Design the part that joins a swivel castor to the side of an upright steel oil tank. Datum is the castor's seat, on its swivel axis. The tank's axis is 234 mm away and its wall has a 200 mm outside radius; from 60 mm above the seat downward, the wall curves in under the tank with a 62 mm radius. The castor has a 36 mm round seat and an M10 bolt from below, with a 16 mm nut above that a spanner must reach. Its wheel stands 35 mm off the swivel axis in any direction and can carry 570 N. The floor is wet with oil and water. Each tank has two, so 6,000 are needed a year, and our presses draw no deeper than 100 mm.

The wheel's load acts up to 69 mm out from the wall, a moment of 39 N m. A flat strip of 50 × 2.5 mm would see 39,000 / 52 = 750 MPa there, so the part needs depth. I press a trough from 2.5 mm DC01: a floor with a cheek on each side, rising to 64 mm at the tank. At the bolt, where the cheeks are about 30 mm high, the stress is only 20 N m / 1,100 mm³ = 18 MPa.

The cheeks' back edges follow the tank's lower curve for a long weld. Their top slopes down to a 10 mm lip at the front, which opens the nut to a spanner.

The blank is laser-cut and formed in one draw, with 4° of draft and inside bends of 5 mm, twice the sheet. The 50 mm width leaves 36 mm flat between the bends for the castor's seat. Beside the 10.5 mm bolt hole, a 9 mm hole drains the trough. Powder coat follows welding.

The model, in FreeCAD:

```python
"""Castor bracket."""

from math import radians, tan

import FreeCAD as App
import Part
from FreeCAD import Vector

TANK_R = 200
SEAM_Z = 369
STRAIGHT = 197
KNUCKLE = 62
FOOT_T = 2.5
CASTOR_R = 234
CASTOR_H = 112
FOOT_R, FOOT_H, FOOT_BACK, FOOT_DRAFT, FOOT_BEND = 25, 64, -68, 4, 7.5


def slope(degrees):
    return tan(radians(degrees))


def foot_form(inset):
    """The trough that the castor bracket is trimmed from, so far in from its outside."""
    height = FOOT_H + 15
    r = FOOT_R - inset + inset * slope(FOOT_DRAFT)
    top_r = r + height * slope(FOOT_DRAFT)

    # round nose, then the straight run behind it
    nose = Part.makeCone(r, top_r, height, Vector(0, 0, inset), Vector(0, 0, 1), 180)
    nose = nose.rotated(Vector(0, 0, 0), Vector(0, 0, 1), -90)
    section = Part.makePolygon(
        [
            Vector(0, -r, inset),
            Vector(0, r, inset),
            Vector(0, top_r, inset + height),
            Vector(0, -top_r, inset + height),
            Vector(0, -r, inset),
        ]
    )
    run = Part.Face(section).extrude(Vector(-120, 0, 0))
    form = nose.fuse(run).removeSplitter().Solids[0]

    # bottom edges, except the one across the back end
    bottom = [
        e
        for e in form.Edges
        if abs(e.CenterOfMass.z - inset) < 1e-4 and e.CenterOfMass.x > -119
    ]
    return form.makeFillet(FOOT_BEND - inset, bottom)


FOOT_HOLES = [(0, 10.5), (-40, 9)]  # castor bolt, drain

# the cheeks rise to the tank and follow its knuckle
outline = [
    (FOOT_BACK, -1),
    (FOOT_R + 5, -1),
    (FOOT_R + 5, 10),
    (FOOT_R - 4, 10),
    (TANK_R - CASTOR_R, FOOT_H),
    (FOOT_BACK, FOOT_H),
]
points = [Vector(x, -40, z) for x, z in outline]
cheeks = Part.Face(Part.makePolygon(points + points[:1])).extrude(Vector(0, 80, 0))
knuckle = Part.makeCylinder(
    KNUCKLE,
    80,
    Vector(TANK_R - KNUCKLE - CASTOR_R - 1.3, 40, SEAM_Z - STRAIGHT - CASTOR_H),
    Vector(0, -1, 0),
)

bracket = foot_form(0).cut(foot_form(FOOT_T)).common(cheeks.cut(knuckle))
for x, d in FOOT_HOLES:
    bracket = bracket.cut(Part.makeCylinder(d / 2, 5, Vector(x, 0, -1)))

result = bracket.removeSplitter()
Part.show(result)
```
